Please design the pull handle for the main door of a shared laboratory refrigerator. Users need up to 60 N at its middle to break the magnetic seal, often with gloves on.

It mounts upright on the door's flat front. Two M5 x 10 screws come from inside the door, 400 mm apart, on a line 15 mm from the door's edge. The door takes up 3.6 mm of their length. No screw may show from outside, and nothing may overhang the door's edge. The handle may stand out 110 mm at most, or the refrigerator exceeds its permitted depth.

Our fitters can rehang the door, and the same handle then moves to the opposite edge. It is wiped daily with detergent or 70% ethanol. We build 1,000 refrigerators a year, with one handle each.

A plain bow with hidden screws gives a grip without seams to clean. It starts as extruded 6063 bar, 28 x 15 mm with 2.5 mm edge radii. The bar is bowed while soft, then aged to T6. Bending to a 632.5 mm middle radius stretches the outer fibres by only 7.5 / 632.5 = 1.2%.

- **Width, 28 mm.** Centred 15 mm from the door's edge, it stays 1 mm inside it.
- **Stand-out, 45 mm.** This leaves 30 mm for gloved fingers at the middle, well within the depth allowed.
- **Strength.** 60 N on a 400 mm span gives 60 x 400 / 4 = 6,000 N mm, or about 6 MPa in the bar.
- **Feet.** They are milled flat, about 37 mm long. Each has a blind M5 thread 8 mm deep, of which the screw uses 6.4 mm. About 2.5 mm of metal covers the drill's point.

Both ends are alike, so the handle fits either edge. Powder coating finishes it.

The part in OpenSCAD (millimetres):

```openscad
// Handle. The bow lies along x, with its feet on z = 0 and its crown below.

$fn = 96;

HANDLE_L = 457;
HANDLE_W = 28;
HANDLE_T = 15;
HANDLE_OUT = 45;
HANDLE_R = 640;
HANDLE_EDGE = 2.5;
HANDLE_PITCH = 400;
HANDLE_TAP = 8;
HANDLE_DRILL = 10.3;
SIDES = [-1, 1];
BOW_ANGLE = 48;  // a little more than the feet span
eps = 0.01;

// A box between two values on each axis.
module block(x, y, z) {
    translate([x[0], y[0], z[0]])
        cube([x[1] - x[0], y[1] - y[0], z[1] - z[0]]);
}

// The bar's section, with its outer side at HANDLE_R.
module section() {
    translate([HANDLE_R - HANDLE_T / 2, 0])
        offset(r = HANDLE_EDGE, $fn = 48)
            square([HANDLE_T - 2 * HANDLE_EDGE, HANDLE_W - 2 * HANDLE_EDGE], center = true);
}

module bow() {
    translate([0, 0, HANDLE_R - HANDLE_OUT])
        rotate([90, 0, 0])
            rotate([0, 0, -90 - BOW_ANGLE / 2])
                rotate_extrude(angle = BOW_ANGLE, $fn = 720)
                    section();
}

module tapped_hole() {
    rotate_extrude()
        polygon([
            [0, eps], [2.5, eps], [2.5, -HANDLE_TAP], [2.1, -HANDLE_TAP],
            [2.1, 0.76 - HANDLE_DRILL], [0, -HANDLE_DRILL]
        ]);
}

difference() {
    intersection() {
        bow();
        block([-HANDLE_L / 2, HANDLE_L / 2], [-HANDLE_W, HANDLE_W], [-2 * HANDLE_OUT, 0]);
    }
    for (s = SIDES)  // M5
        translate([s * HANDLE_PITCH / 2, 0, 0])
            tapped_hole();
}
```
